A small gear turns this screw, which drives a nut to raise and lower a model airplane's landing gear. Distances are from its front end. The gear sits on the first 1.8 mm and passes up to 49 mN m. A plain bush of 2 mm bore supports the screw from 2.2 to 5.2 mm. The nut is M3 x 0.5 and 5 mm long, and its centre travels from 10.9 to 34.7 mm. A second bush, 3 mm bore, from 39.85 to 43.85 mm, takes the thrust of up to 80 N both ways, with 0.3 mm of end play at most. The space behind it is 5.2 mm across and ends at 45.45 mm. The nut must stay put without power. Dew can reach the screw, which is greased. It makes 45 turns a swing for 1,000 swings, and 20,000 screws are needed a year.

At 20,000 a year a headed blank with a rolled thread wastes little wire, and 304 stands the dew. The bearing surfaces are ground afterwards.

- **Thread:** M3 x 0.5 from 5.8 to 37.4 mm, which covers the nut at both ends of travel. Its lead angle is 3.4°, well under the friction angle of a greased thread (8.5° at 0.15), so the nut cannot turn it.
- **Front:** a 1.97 mm journal for the 2 mm bush. A flat 0.75 mm from the axis, over the first 1.8 mm, drives through the gear. At 49 mN m the full journal sees 33 MPa in torsion.
- **Rear:** a 2.98 mm neck runs in the thrust bush. A 4.6 mm head bears on one side, and a groove 2.3 mm in diameter takes a standard clip on the other. Head and groove stand 4.7 mm apart: the 4 mm bush, a 0.5 mm washer and 0.2 mm of play.

Everything but the clip goes on from the front.

The part in FreeCAD (millimetres):

```python
"""Lead screw, along z. Its front end, from which the brief measures, is at z = -25.1; the head is toward +z."""

import FreeCAD as App
import Part
from FreeCAD import Vector

THREAD_D, PITCH = 3, 0.5
BLANK_D = THREAD_D - 0.65 * PITCH
JOURNAL_D, NECK_D = 1.97, 2.98  # in the front bush and in the thrust bush
HEAD_D, HEAD_T = 4.6, 1.2
FLAT_AT = 0.75  # from the axis to the flat that drives the screw
CLIP_GROOVE = 2.3
GROOVE_W = 0.65
WASHER_T = 0.5
BUSH_L = 3
THRUST_L = 4
THRUST_PLAY = 0.1  # at each end of the thrust bush; head and clip hold it on the screw, so the case's sizes don't count
THREAD_Y1, RUN_OUT, GROOVE_Y = 12.3, 0.6, 13.5
THRUST_Y = GROOVE_Y + GROOVE_W + WASHER_T + THRUST_PLAY  # the thrust bush's front face
HEAD_Y = THRUST_Y + THRUST_L + THRUST_PLAY
MOTOR_Y = -30.2  # its front face
GEAR_PLATE_T = 1.2
POST_L = 6.1
OUTPUT_W = 1.8
OUTPUT_AT = 3.9
GEARS_Y = MOTOR_Y + GEAR_PLATE_T
FRONT_PLATE_Y = GEARS_Y + POST_L
SCREW_Y0, SCREW_Y1 = GEARS_Y + OUTPUT_AT, HEAD_Y + HEAD_T
THREAD_Y0 = FRONT_PLATE_Y + BUSH_L + 0.6


def turned(*points):
    """A solid of revolution about Z from an outline of (radius, z)."""
    outline = [Vector(r, 0, z) for r, z in points]
    face = Part.Face(Part.makePolygon(outline + outline[:1]))
    return face.revolve(Vector(0, 0, 0), Vector(0, 0, 1), 360)


journal, blank, crest, neck, groove, head = JOURNAL_D / 2, BLANK_D / 2, THREAD_D / 2, NECK_D / 2, CLIP_GROOVE / 2, HEAD_D / 2
screw = turned(
    (0, SCREW_Y0), (journal - 0.2, SCREW_Y0), (journal, SCREW_Y0 + 0.2), (journal, THREAD_Y0), (crest, THREAD_Y0), (crest, THREAD_Y1),
    (blank, THREAD_Y1), (neck, THREAD_Y1 + RUN_OUT), (neck, GROOVE_Y), (groove, GROOVE_Y), (groove, GROOVE_Y + GROOVE_W), (neck, GROOVE_Y + GROOVE_W),
    (neck, HEAD_Y), (head, HEAD_Y), (head, SCREW_Y1 - 0.3), (head - 0.3, SCREW_Y1), (0, SCREW_Y1))
screw = screw.cut(Part.makeBox(1, JOURNAL_D, OUTPUT_W, Vector(FLAT_AT, -JOURNAL_D / 2, SCREW_Y0)))

result = screw
Part.show(result)
```
